- One of two fingers on a robot's parallel gripper, which lifts parts of up to 15 kg.
- Datum: the centre of the jaw's underside, a 22 × 22 mm face. Two M3 threads, 7.5 mm deep, lie 3.5 mm from the centre on the side away from the grip, 10 mm apart.
- With the gripper shut, the two fingers' gripping surfaces meet 11.5 mm from the centre.
- A rubber pad, 28 × 18 × 2 mm, is bonded to each finger.
- The finger should reach at least 40 mm below the jaw.
- Grip force: up to 400 N, anywhere on the pad.
- Screws go in from below.
- Dry indoor use, with knocks against benches.
- 400 a year.

An L does it: a 6 mm foot under the jaw and a blade down the gripping side. It is profiled from the side in 7075, 20 mm wide, so one cut gives nearly the whole shape. The inside corner is then cleared from the back so that the screw heads sit flat. Tumbling takes off the sharp edges.

The blade's face lies 9.5 mm from the jaw's centre, and the 2 mm pad brings the grip to 11.5. The blade is 46 mm long and 8 mm thick. With 400 N at the pad's lower end, 39 mm below the foot, the bending is 15.6 N m over 20 × 8² / 6 = 213 mm³, or 73 MPa.

The screws are tighter than the blade. They stand only 7.5 mm from the foot's outer edge, so the same grip pulls each with about 1.2 kN.

The foot is the tightest point. It takes 400 N × 45 mm = 18 N m, and across the two screw holes it has only (20 − 2 × 3.4) × 6² / 6 = 79 mm³. That makes 227 MPa, a little under half of the 500 MPa or so at which 7075-T6 yields, so it holds, but the foot must not get thinner.

The model, in CadQuery:

```python
"""Finger."""

import cadquery as cq

CLEAR = {2: 2.4, 2.5: 2.9, 3: 3.4, 4: 4.5, 5: 5.5, 6: 6.6, 8: 9, 10: 11}  # ISO 273
GRIPPER = dict(jaw=(22, 22, 8), finger=46, pad=2)

FINGER_SCREWS = ((3.5, -5), (3.5, 5))
FINGER_T = 8

g, half = GRIPPER, GRIPPER["jaw"][0] / 2
face = g["pad"] - half - 0.5

finger = (
    cq.Workplane("XZ")
    .polyline([
        (half, 0),
        (face, 0),
        (face, -g["finger"]),
        (face + FINGER_T, -g["finger"]),
        (face + FINGER_T, -6),
        (half, -6),
    ])
    .close()
    .extrude(g["jaw"][1] / 2 - 1, both=True)
    .edges(cq.selectors.NearestToPointSelector((face + FINGER_T, 0, -g["finger"])))
    .fillet(2)
    .edges(cq.selectors.NearestToPointSelector((half, 0, -6)))
    .fillet(1)
    .faces(">Z")
    .workplane(origin=(0, 0, 0))
    .pushPoints(FINGER_SCREWS)
    .hole(CLEAR[3])
)

result = finger
```
